- Guides the rod of a bar that drives eight pipette pistons together, and so keeps the bar level.
- The rod is ground stainless steel, 2.97 mm diameter, and slides 18 mm.
- The outermost pistons sit 31.5 mm from the rod. Each displaces 20 µL per millimetre, and a channel may be wrong by 3 µL in all, so tilt should use well under half of that.
- Datum: lower end of the lower seat. The split housing offers two seats of 5.2 mm diameter, at 0 to 4 mm and 19 to 23 mm, with an 8.8 mm space between them.
- From 23 mm up, a return spring of 6.0 mm inside diameter surrounds the part.
- The bar comes up to −1.5 mm. At the bottom of the stroke the spring's washer comes down to 36 mm.
- Greased every three months; 4 to 40 °C.
- Yearly need: 20,000, one per pipette.

Tilt decides the length. With a 3 mm bore the rod has 0.03 mm of play, and the outer piston can rock through 2 × 31.5 × 0.03 / L. At 10 mm that is 0.19 mm, or 3.8 µL, more than the whole allowance. At 35 mm it is 0.054 mm, or 1.1 µL.

The space allows 35 mm: it leaves 1.5 mm to the bar below and 1 mm to the washer at full stroke. The upper 12 mm stands inside the return spring, so the outside stays at 5.2 mm there, 0.4 mm a side clear of the coils. A taper at the top leads the spring on.

A 6.4 mm collar spans the space between the two seats with 0.05 mm at each end. The closed housing therefore holds the bush without glue or screws.

Acetal slides well on ground steel. It is moulded with a core pin from each end, but two pins cannot promise one straight hole, so the bore is then drilled and reamed through.

The part in CadQuery (millimetres):

```python
"""Guide bush."""

import cadquery as cq

WELL_Z = 94
BUSH_Z = 71
BUSH_L = 35
BUSH_R = 2.6
BUSH_SEAT = 4
ROD_D = 3

low, high = BUSH_SEAT + 0.05, WELL_Z - BUSH_SEAT - BUSH_Z - 0.05
bore = [(ROD_D / 2, BUSH_L), (ROD_D / 2, 0)]
bush = (  # its long reamed bore keeps the piston bar square to the cylinders
    cq.Workplane("XZ")
    .polyline([
        (BUSH_R, 0),
        (BUSH_R, low),
        (BUSH_R + 0.6, low),
        (BUSH_R + 0.6, high),
        (BUSH_R, high),
        (BUSH_R, BUSH_L - 1.5),
        (BUSH_R - 0.4, BUSH_L),
        *bore,
    ])
    .close()
    .revolve(360, (0, 0, 0), (0, 1, 0))
)

result = bush
```
